Background: a drone's rudder turns 25° each way behind a fixed fin, and the gap between them should not widen as it turns. This part is the rudder's front skin. x runs aft from the hinge line, v up from the rudder's foot.

- The rudder is 1,236 mm high and 50 mm thick at the hinge line, with parallel faces behind it.
- Five ribs carry the skin; they step in by 0.25 mm back to x 26.
- Side films bond over its rear edges from x 10.
- Hinges at v 60, 450, 800 and 1,130 are 17 mm wide along the hinge line. Each pin, 20 mm long with its head, goes in along that line after the skin is on.
- A 3 mm thick lever stands out at v 643.
- Air pressure only, up to 50 Pa; -60 to 50 °C.
- Two a year.

A nose that is round about the hinge line keeps the same gap while it turns, so the skin is a half cylinder with an outer radius of 24.96 mm. Flat lands run back to x 25.5, and the side films lap about 15 mm on them.

It carries no torque, only air pressure. PET sheet 0.15 mm thick holds the curve between ribs, weighs about 30 g and fits the ribs' step with room for glue and film. It is cut flat by laser and rolled warm over a form, which needs no mould.

Each hinge gets a window 62 mm wide. Beside the 17 mm hinge that leaves about 22 mm, enough to lay in a 20 mm pin and push it home. The lever's window is 8 mm wide, 2.5 mm clear on either side. All windows stop at x 8, so a 17.5 mm land runs unbroken along each edge and holds the skin together.

CAD program (build123d, mm):

```python
"""Rudder nose. z runs up the hinge line from the middle of the rudder's height: z = v - 618."""

import math
from build123d import *

LAMINATE = 1.5
NOSE_SHEET = 0.15
LUG_L = 50
WINDOW_W = 62
WINDOW_X = 8
LAND = 26
ARM_T = 3
MOUNT_H = 28
ARM_Z = 13
HORN_Z = MOUNT_H + ARM_Z + ARM_T / 2  # middle of the lever (horn), from the face of the fin rib that carries the servo
FIN_HALF = 25
FIN_RIBS, FIN_SERVO_RIB = (-5.5, 300, 600, 900, 1190), 2  # along the hinge line
RUDDER_L = 1236
RUDDER_HINGES = (60, 450, 800, 1130)


def sin(degrees):
    return math.sin(math.radians(degrees))


def cos(degrees):
    return math.cos(math.radians(degrees))


def polar(radius, degrees):
    return Vector(radius * cos(degrees), radius * sin(degrees))


def shifted(profile, out):
    """The same profile, further out."""
    start, heading, moves = profile
    return Vector(start) + polar(out, heading + 90), heading, [(s, turn, r + out) for s, turn, r in moves]


def course(profile):
    """A profile's lines and arcs."""
    at, heading, edges = Vector(profile[0]), profile[1], []
    for straight, turn, radius in profile[2]:
        if straight:
            edges.append(Edge.make_line(at, at := at + polar(straight, heading)))
        if turn:
            centre = at + polar(radius, heading - 90)
            edges.append(Edge.make_three_point_arc(at, centre + polar(radius, heading + 90 - turn / 2), at := centre + polar(radius, heading + 90 - turn)))
            heading -= turn
    return edges


def band(profile, thickness):
    """Section of a sheet that lies outside a profile."""
    inner, outer = course(profile), course(shifted(profile, thickness))
    return Face(Wire([*inner, *outer, Edge.make_line(inner[0] @ 0, outer[0] @ 0), Edge.make_line(inner[-1] @ 1, outer[-1] @ 1)]))


def shell_profile(nose):
    """Inside of the skin that lies in the ribs' step."""
    start, heading, moves = shifted(nose, -NOSE_SHEET - 0.04)
    (first, *bend), (last, *rest) = moves[0], moves[-1]
    return start + polar(0.5, heading), heading, [(first - 0.5, *bend), *moves[1:-1], (last - 0.5, *rest)]


def round_nose(radius, half_angle):
    """Nose of a control surface, about its hinge line."""
    land = LAND - radius * sin(half_angle)
    return polar(radius, half_angle - 90) + polar(land, half_angle), 180 + half_angle, [(land, 180 + 2 * half_angle, radius), (land, 0, 0)]


RUDDER_NOSE = round_nose(FIN_HALF, 0)


def rolled(profile, thickness, length):
    with BuildPart() as part:
        extrude(band(profile, thickness), amount=length / 2, dir=(0, 0, 1), both=True)
    return part.part


def nose_shell(nose, length, windows):
    """Round nose of a control surface, with windows at (place, width) for the hinges and the horn."""
    with BuildPart() as shell:
        add(rolled(shell_profile(nose), NOSE_SHEET, length))
        for z, width in windows:
            with Locations((WINDOW_X, 0, z)):
                Box(2 * LUG_L, 2 * LUG_L, width, align=(Align.MAX, Align.CENTER, Align.CENTER), mode=Mode.SUBTRACT)
    return shell.part


horn = FIN_RIBS[FIN_SERVO_RIB] + LAMINATE / 2 + HORN_Z

result = nose_shell(RUDDER_NOSE, RUDDER_L, [*((v - RUDDER_L / 2, WINDOW_W) for v in RUDDER_HINGES), (horn - RUDDER_L / 2, 8)])
```
